Three leads, 7.2 mm wide side by side, pass through the middle of a robot joint, where they must not touch the motor shaft that spins round them at 3,600 rpm in an 11 mm bore. The part that shields them turns with the joint's output hub: it is held in the hub's 10.05 mm bore over the front 14.5 mm, runs free through the shaft, and at its rear end, 74.9 mm from the front, carries a light encoder ring of 10.05 mm bore and 1.5 mm width. The encoder's fixed head, whose bore is only 9 mm, stands 0.4 mm behind that end. It has no other load, and 120 are needed a year.

The neighbours leave a narrow choice of section: the leads need more than 7.2 mm, and the shaft's bore is 11. A 10 x 1 tube fits between them. Its 8 mm bore lets the leads through, and outside it keeps 0.5 mm from the spinning shaft.

It is held only at the front and stands out 60 mm to the encoder ring, so it has to be straight. Drawn 6061 tube is straight enough as bought, and stiff at this wall. A plastic tube could creep until it touched the shaft.

Both seats are 10.05 mm, which leaves 0.05 for adhesive. Drawn tube can be some 0.08 mm over or under its 10 mm, and it is pushed in from the front, through the hub's bore, so it is measured along its whole length: 9.98 to 10.02 is used, thicker tube is polished down all along, and thinner tube is refused. At 9.98 the tube can lean in the hub's bore by 0.33 mm at its rear end, which still clears the shaft by 0.18, but the encoder ring would run out by as much. So three strips of 0.45 mm shim stock, slipped in from behind between tube and shaft, keep the tube central until its adhesive has cured; then they are drawn out and the ring is glued on. A glued joint doesn't squeeze the thin wall, and it lets the ring be set square before it cures. The tube is sawn to 74.9 mm or up to 0.2 less, never more, because the encoder's head is so near. Both ends are deburred inside so that they don't cut the leads, and outside so that they enter their seats.

The model, in build123d:

```python
"""Large cable tube. Drawn tube, bonded into the hub; it carries the output encoder's ring.
z points to the front: the front end lies at z = 2.8, the rear end at z = -72.1."""

import math
from collections import namedtuple
from functools import cache
from build123d import *

Card = namedtuple("Card", "piece d phases bus_in bus_out outlet")
JOINT_BOARD = Card("Joint board", 52, ((-14.4, 14.6), (-4.8, 19.6), (4.8, 19.6)), ((-23.2, -2), (-21.5, 8.8), (22.6, 7.8), (23.4, 4.8)), ((-21.9, -7.8), (-19.2, -13.2), (-1.5, -23.6), (1.5, -23.6)), ((22.8, -6.5), (21.8, -9.5)))
Size = namedtuple("Size", "name d split back cap bearing gear gear_d gear_w cup_d cup_l chamber pcd bolt bolt_l hub_pcd hub_bolt dowel_pcd stator stator_l sink rotor rotor_l brake_l card ratio torque peak speed")
LARGE = Size("Large", 80, -26, 61, 68, (30, 55, 10), 20, 70, 7.5, 50, 24, 56, 62, 3, 40, 21, 4, 23, 60, 19, 3, 42, 15, 2.8, JOINT_BOARD, 120, 60, 107, 180)
BEARING_TOP = -3.8
CUP_BOSS = 3.6
HUB_BOLT_L = 25
CUP_NUT_PILOT = 1
CUP_NUT_THREAD = 5.8
CABLE_TUBE = 10
CABLE_BORE = 8
GREASE_WALL = 1.5
LEAD_ROOM = 0.6
END_PLATE_T = 5.3
SPACER_H = 6.7
TRACK_FACE = -3.8
Levels = namedtuple("Levels", "seat bearing gear_top gear stator end plate brake board")
ADD = Mode.ADD


def outline(points, plane=Plane.XY):
    """A face through the corners (u, v) or (u, v, radius)."""
    edges, corners = [], [Vector(p[0], p[1]) for p in points]
    ends = []
    for k, (point, here) in enumerate(zip(points, corners)):
        back, on = (corners[k - 1] - here).normalized(), (corners[(k + 1) % len(points)] - here).normalized()
        r, half = point[2] if len(point) > 2 else 0, math.radians(back.get_angle(on)) / 2
        reach = r / math.tan(half) if r else 0
        ends.append((here + back * reach, here + on * reach))
        if r:
            edges.append(Edge.make_three_point_arc(ends[-1][0], here + (back + on).normalized() * (r / math.sin(half) - r), ends[-1][1]))
    edges += [Edge.make_line(a[1], b[0]) for a, b in zip(ends, ends[1:] + ends[:1]) if (a[1] - b[0]).length > 1e-6]
    return plane * Face(Wire(edges))


def rectangle(u0, u1, v0, v1, r=0):
    return [(u0, v0, r), (u1, v0, r), (u1, v1, r), (u0, v1, r)]


def spin(points, at=Location(), mode=ADD):
    """Revolves a section (radius, height) about the z axis of a place."""
    revolve(at * outline(points, Plane.XZ), axis=Axis(at.position, at.z_axis.direction), mode=mode)


@cache
def make_ring(bore, d, z0, z1):
    with BuildPart() as ring:
        spin(rectangle(bore / 2, d / 2, z0, z1))
    return ring.part


def levels(s):
    """The seat's diameter, and the heights at which the parts of a module end."""
    bearing = BEARING_TOP - s.bearing[2]
    gear = bearing - CUP_BOSS - s.cup_l
    stator = gear - GREASE_WALL
    end = stator - s.stator_l + s.sink - LEAD_ROOM - 0.7
    brake = end - END_PLATE_T - s.brake_l
    return Levels(s.d - 7, bearing, gear + s.gear_w, gear, stator, end, end - END_PLATE_T, brake, brake - SPACER_H)


def cup_nut_top(s):
    return levels(s).bearing - CUP_BOSS + CUP_NUT_PILOT


def hub_floor(s):
    return cup_nut_top(s) - CUP_NUT_THREAD + HUB_BOLT_L


s = LARGE

result = make_ring(CABLE_BORE, CABLE_TUBE, levels(s).brake + TRACK_FACE, hub_floor(s))
```
